A magnetic catch holds down the lid of a screw feeder, but the lid is aluminium, so something under it must give the magnet a hold. With y forward from the line of the handle's two M4 screws, which come up through the lid 104 mm apart, and z down from the lid's underside, the catch's poles are 11 mm wide, lie midway between the screws from y 22 to 31, and have their tops at z 3.3; a folded rim stands at y 33. The lid must come to rest on its own ledge and not on the catch, which pulls with 29 N; the feeder works indoors in dry air, and 400 pieces are needed a year.

The magnet needs a ferrous piece over its poles, and the handle's screws are already close by. A flat T in S235 steel uses them, so the lid gets no further holes. It is laser-cut with no bends, and zinc plated against rust.

Thickness sets the catch's gap: 3 mm of steel leaves 0.3 mm above the poles, so the lid lands on its ledge first while the magnet still pulls strongly.

The crossbar is 118 x 14 mm with two 4.5 mm holes 104 mm apart. It also spreads the handle's pull over the thin lid.

The tongue is 20 mm wide, 4.5 mm more than the poles at each side, which allows for play in the hinges and screws. It reaches 31 mm from the screws, covering the poles fully and ending 2 mm short of the rim. All corners are rounded to 3 mm, as hands pass under the open lid.

The part in build123d (millimetres):

```python
"""Strike plate. It lies under the lid on the handle's screws, and its tongue over the magnetic catch.
The origin lies midway between the screws, on the lid's underside. Here y runs to the rear and z up, so the tongue points to -y and the plate lies below z = 0."""

from build123d import *

SIDES = (-1, 1)
UNDER = (Align.CENTER, Align.CENTER, Align.MAX)
CLEAR = {2: 2.4, 3: 3.4, 4: 4.5, 5: 5.5}  # ISO 273 medium
CORNER_R = 3  # on sheet corners that a hand meets
LID_Y = 48
LEDGE_IN = 6
LEDGE_RIM = 5
HANDLE_Y = 92
HANDLE_SPAN = 104
STRIKE_T, STRIKE_W, STRIKE_TONGUE = 3, 14, 20
CATCH_Y = LID_Y + LEDGE_IN + LEDGE_RIM


def drill(places, d, depth):
    """Holes into the faces that the places stand on."""
    with Locations(*places):
        Cylinder(d / 2, depth, align=UNDER, mode=Mode.SUBTRACT)


with BuildPart() as plate:
    with BuildSketch() as outline:
        Rectangle(HANDLE_SPAN + STRIKE_W, STRIKE_W)
        Rectangle(STRIKE_TONGUE, HANDLE_Y - CATCH_Y - 2, align=(Align.CENTER, Align.MAX))
        fillet(outline.vertices(), CORNER_R)
    extrude(amount=-STRIKE_T)
    drill([(s * HANDLE_SPAN / 2, 0) for s in SIDES], CLEAR[4], STRIKE_T)

result = plate.part
```
